The rotor shaft of an 11 kW motor delivers 72 N m, at peak 230, at 1,460 rpm either way, under a belt pull of 2,500 N at the middle of its output end. That end is 42 k6 x 110 with a 12 x 8 x 100 key and an M16 end thread; behind its shoulder follow a 45 mm seal at 6 to 15 mm, a 6309 bearing (45 bore) at 51 to 76, the rotor core (55 bore) at 130 to 290, a 6209 (45 bore) at 359 to 378, a second seal at 408 to 417 and a keyed fan bush (40 bore) at 421 to 453. Bearing caps of 55 mm bore surround it between bearings and core, each bearing goes on from its own end, and the air gap is 0.5 mm; 6,000 a year.

Everything that turns sits on this shaft, so its seats must share one axis. I turn it on centres from C45 bar, mill the keyways and grind the seats in one holding.

Diameters rise from both ends toward a 59 mm collar. The core is shrunk on from the drive end, 0.07 mm tight, until it meets that collar. The parts beside it are 54 mm thick: they clear the caps and form shoulders for the bearings, and the front one lets the core pass.

A circlip holds each inner ring on its other side. The front groove, 42.5 mm across, is the section that the belt stresses most: 2,500 N x 105 mm / 7,540 mm³ = 35 MPa, which leaves C45 room for the notch. In the output end, counting only the 37 mm circle below the keyway, 230 N m gives about 23 MPa.

The seal tracks are ground to 44.9 mm, so the bearings slide over them and grip only on their 45.01 mm journals. The fan seat is 40.04 mm, for a light press fit.

CAD program (CadQuery, mm):

```python
"""Shaft."""

import math
import cadquery as cq

FRONT = 74
BACK = 346
MIDDLE = (FRONT + BACK) / 2
DRIVE_BEARING_W, BEARING_W = 25, 19  # 6309, 6209
FRONT_BEARING = 51
REAR_BEARING = 359
CORE_L = 160
CORE_FROM, CORE_TO = MIDDLE - CORE_L / 2, MIDDLE + CORE_L / 2
END_R, END_L, END_CENTRE = 21, 110, 20
END_RELIEF, END_THREAD, END_DRILL = (17, 7), 36, 45  # a counterbore keeps the thread clear of the 60 degree seat
JOURNAL_R, JOURNAL_FIT, SHOULDER_R = 22.5, 0.005, 27
TRACK_R = JOURNAL_R - 0.05  # the bearings slide over the seals' tracks
CORE_SEAT_R, CORE_FIT, COLLAR_R, COLLAR_L = 27.5, 0.035, 29.5, 10
FAN_SEAT_R, FAN_FIT, FAN_AT, FAN_HUB_L, SHAFT_END, FAN_CENTRE, FAN_PILOT = 20, 0.02, 421, 32, 460, 8.5, (4, 8)
KEY_W, KEY_H, KEYWAY_DEPTH, KEY_AT, KEY_L, FAN_KEY_L = 12, 8, 5, -54, 100, 28
KEYWAY_W = KEY_W - 0.03  # P9: the keys are driven in
FAN_CLIP_AT = FAN_AT + FAN_HUB_L + 0.3
GROOVE_W = 1.85
GROOVE_DEPTH = 1.25
GROOVES = [(JOURNAL_R, FRONT_BEARING - GROOVE_W), (JOURNAL_R, REAR_BEARING + BEARING_W), (FAN_SEAT_R, FAN_CLIP_AT)]
KEYWAYS = [(END_R, KEY_AT, KEY_L), (FAN_SEAT_R, FAN_AT + FAN_HUB_L / 2, FAN_KEY_L)]
TAP_DRILL = {16: 14}


def revolved(*corners):
    """A solid of revolution about z from corners (r, z)."""
    return cq.Workplane("XZ").polyline(corners).close().revolve(360, (0, 0, 0), (0, 1, 0))


def drilling(d, depth, point=118):
    """The room that a drill leaves below z = 0."""
    return revolved((0, 0), (d / 2, 0), (d / 2, -depth), (0, -depth - d / 2 / math.tan(math.radians(point / 2))))


def tapped(thread, length, depth):
    """A blind thread below z = 0, with its core hole."""
    return cq.Workplane("XY").circle(thread / 2).extrude(-length).union(drilling(TAP_DRILL[thread], depth))


def shaft_steps():
    """The shaft's outline from the drive end to the collar, and from the fan end to the collar."""
    end, journal, seat, fan_seat = END_R + JOURNAL_FIT, JOURNAL_R + JOURNAL_FIT, CORE_SEAT_R + CORE_FIT, FAN_SEAT_R + FAN_FIT
    track = TRACK_R
    inside, front_groove, rear_groove = FRONT_BEARING + DRIVE_BEARING_W, FRONT_BEARING - GROOVE_W / 2, REAR_BEARING + BEARING_W + GROOVE_W / 2
    drive = [(end - 1, -END_L), (end, 1 - END_L), (end, 0), (track - 0.2, 0), (track, 0.6), (track, front_groove), (journal, front_groove), (journal, inside),
             (SHOULDER_R - 0.5, inside), (SHOULDER_R, inside + 0.5), (SHOULDER_R, CORE_FROM - 6), (seat, CORE_FROM - 2), (seat, CORE_TO), (COLLAR_R, CORE_TO)]
    fan = [(fan_seat - 1, SHAFT_END), (fan_seat, SHAFT_END - 1), (fan_seat, FAN_AT), (track - 0.7, FAN_AT), (track, FAN_AT - 2), (track, rear_groove), (journal, rear_groove), (journal, REAR_BEARING),
           (SHOULDER_R - 0.5, REAR_BEARING), (SHOULDER_R, REAR_BEARING - 0.5), (SHOULDER_R, CORE_TO + COLLAR_L + 3), (COLLAR_R, CORE_TO + COLLAR_L)]
    return drive, fan


drive, fan = shaft_steps()
shaft = revolved((0, -END_L), *drive, *fan[::-1], (0, SHAFT_END))

for r, z in GROOVES:
    shaft = shaft.cut(cq.Workplane("XY", origin=(0, 0, z)).circle(r + 1).circle(r - GROOVE_DEPTH).extrude(GROOVE_W))

for r, z, length in KEYWAYS:
    floor = cq.Plane(origin=(0, r - KEYWAY_DEPTH, z), xDir=(0, 0, 1), normal=(0, 1, 0))
    shaft = shaft.cut(cq.Workplane(floor).slot2D(length, KEYWAY_W).extrude(KEY_H))

for tool in (drilling(END_CENTRE, 0.001, 60), drilling(*END_RELIEF), tapped(16, END_THREAD, END_DRILL)):
    shaft = shaft.cut(tool.rotate((0, 0, 0), (1, 0, 0), 180).translate((0, 0, -END_L)))

# centre hole DIN 332 A
for tool in (drilling(FAN_CENTRE, 0.001, 60), drilling(*FAN_PILOT)):
    shaft = shaft.cut(tool.translate((0, 0, SHAFT_END)))

result = shaft
```
